- Carries a bevel gear and drives the last reducer of a robot's wrist.
- Datum: the point where the two gear axes cross; all sizes run from there along the shaft.
- Bevel gear: bore 30, from 21 to 50, 8 mm key. Its mesh is set by a shim, nominally 1 mm thick, behind it.
- One ball bearing, 35 x 72 x 17, from 54 to 71, takes the gear's thrust both ways.
- Reducer input: mouth at 125, plain 20 mm bore to 139, then a 20 mm involute spline, module 1, 19 teeth with flanks of 25 degrees, to 175.
- Gear, shim, shaft and bearing go in as one unit, gear first. The gear passes through a 65 mm opening; the bearing stops against its rim, in a 72 mm bore.
- Peak torque 28 N m at up to 3,000 rpm, in grease.
- 800 a year.

With a single bearing, the reducer's plain bore has to guide the far end. The shaft therefore keeps a full 20 mm from 123 until the run-out neck begins at 135.

It is turned from tempered 42CrMo4 bar; the seats are ground and the spline hobbed. The diameters step down from one collar, 42 mm across and 3 mm wide. The shim and gear are pressed against its front, the bearing sits against its back, and a circlip in a 33 mm groove holds the bearing. Thrust thus goes straight from gear to collar to bearing.

The spline is 24 mm long and ends at 174, 1 mm short of the bore's end. The neck ahead of it, where the hob runs out, is 16 mm and the weakest section: 16 x 28,000 / (π x 16³) = 35 MPa.

The model, in CadQuery:

```python
"""Pinion shaft."""

import math
import cadquery as cq

LEAD_IN = 1


def polar(radius, angle):
    return radius * math.cos(math.radians(angle)), radius * math.sin(math.radians(angle))


R6_LENGTH = 81
A6_FACE = -206
B6207 = (35, 72, 17)
SPLINE_MODULE = 1
SPLINE_PLAY = 0.06
SPLINE_ANGLE = 25  # the sizes are those of ISO 4156, whose flanks have 30 degrees
RUN_OUT, RELIEF_DEPTH, RELIEF_CORNER = 13, 2, 0.8  # a neck with flanks of 45 degrees, in which the hob runs out
KEY_LENGTH = 22
KEY = (8, 5, 2.5)
MITRE_SPAN = (21, 50)
MITRE_KEY, PINION_END = MITRE_SPAN[1] - KEY_LENGTH / 2 - 2, 174
SHAFT_D, SPLINE_D = 30, 20
SPLINE_START = PINION_END - 26
PINION_SHIM = 30, 42, 1
PINION_COLLAR = PINION_SHIM[1], MITRE_SPAN[1] + PINION_SHIM[2], 54
PINION_BEARING = PINION_COLLAR[2], PINION_COLLAR[2] + B6207[2]
PINION_NECK = -A6_FACE - R6_LENGTH - 2
PINION_SHAFT_STEPS = (
    (SHAFT_D, MITRE_SPAN[0], PINION_COLLAR[1]),
    PINION_COLLAR,
    (B6207[0], PINION_BEARING[0], PINION_BEARING[1] + 5),
    (32, PINION_BEARING[1] + 5, PINION_NECK),
    (SPLINE_D, PINION_NECK, PINION_END),
)
PINION_GROOVE = 33, PINION_BEARING[1], PINION_BEARING[1] + 1.6  # for a DIN 471 circlip: diameter, from, to


def stepped(steps):
    """The section of a turned piece, with a lead-in on each outer end."""
    outer = [(d / 2, z) for d, *ends in steps for z in ends]
    c = LEAD_IN / 2
    (r0, z0), (r1, z1) = outer[0], outer[-1]
    return [(0, z0), (r0 - c, z0), (r0, z0 + c), *outer[1:-1], (r1, z1 - c), (r1 - c, z1), (0, z1)]


def spline_flanks(d, root, tip, play=0):
    """The flanks of a shaft's teeth between two radii, three points each; one tooth looks to +x."""
    teeth, pressure = round(d / SPLINE_MODULE) - 1, math.radians(SPLINE_ANGLE)
    pitch = SPLINE_MODULE * teeth / 2

    def involute(r):
        a = math.acos(min(pitch * math.cos(pressure) / r, 1))
        return math.tan(a) - a

    flank = [
        (r, math.degrees((math.pi * SPLINE_MODULE / 2 - play) / (2 * pitch) + involute(pitch) - involute(r)))
        for r in (root, pitch, tip)
    ]
    return [
        [polar(r, 360 * k / teeth - way * half) for r, half in flank[::way]]
        for k in range(teeth)
        for way in (1, -1)
    ]


shaft = cq.Workplane("XZ").polyline(stepped(PINION_SHAFT_STEPS)).close().revolve(360, (0, 0, 0), (0, 1, 0))

# Circlip groove
groove_d, groove_start, groove_end = PINION_GROOVE
groove = (
    cq.Workplane("XY", origin=(0, 0, groove_start))
    .circle(groove_d / 2 + 10)
    .circle(groove_d / 2)
    .extrude(groove_end - groove_start)
)
shaft = shaft.cut(groove)

# Keyseat, which looks to +x
key_width, _, key_seat = KEY
keyseat = (
    cq.Workplane("YZ", origin=(SHAFT_D / 2 - key_seat, 0, MITRE_KEY))
    .rect(key_width, KEY_LENGTH)
    .extrude(key_seat + 1)
    .edges("|X")
    .fillet(key_width / 2 - 0.1)
)
shaft = shaft.cut(keyseat)

# The neck behind the splines
neck_start, neck_end = SPLINE_START - RUN_OUT, SPLINE_START + RELIEF_DEPTH
neck_root, neck_rim = SPLINE_D / 2 - RELIEF_DEPTH, SPLINE_D / 2 + 1
neck_section = (
    cq.Sketch()
    .polygon([
        (neck_rim, neck_start - 1),
        (neck_rim, neck_end + 1),
        (neck_root, neck_end - RELIEF_DEPTH),
        (neck_root, neck_start + RELIEF_DEPTH),
        (neck_rim, neck_start - 1),
    ])
    .vertices("<X")
    .fillet(RELIEF_CORNER)
)
neck = cq.Workplane("XZ").placeSketch(neck_section).revolve(360, (0, 0, 0), (0, 1, 0))
shaft = shaft.cut(neck)

# Splines
flanks = spline_flanks(SPLINE_D, SPLINE_D / 2 - 1.75 * SPLINE_MODULE, SPLINE_D / 2 + 0.1, SPLINE_PLAY)
hob = cq.Workplane("XY", origin=(0, 0, SPLINE_START)).circle(SPLINE_D).moveTo(*flanks[0][0])
for k, (start, middle, end) in enumerate(flanks):
    if k:
        hob = hob.lineTo(*start)
    hob = hob.threePointArc(middle, end)
hob = hob.close().extrude(PINION_END - SPLINE_START)

result = shaft.cut(hob)
```
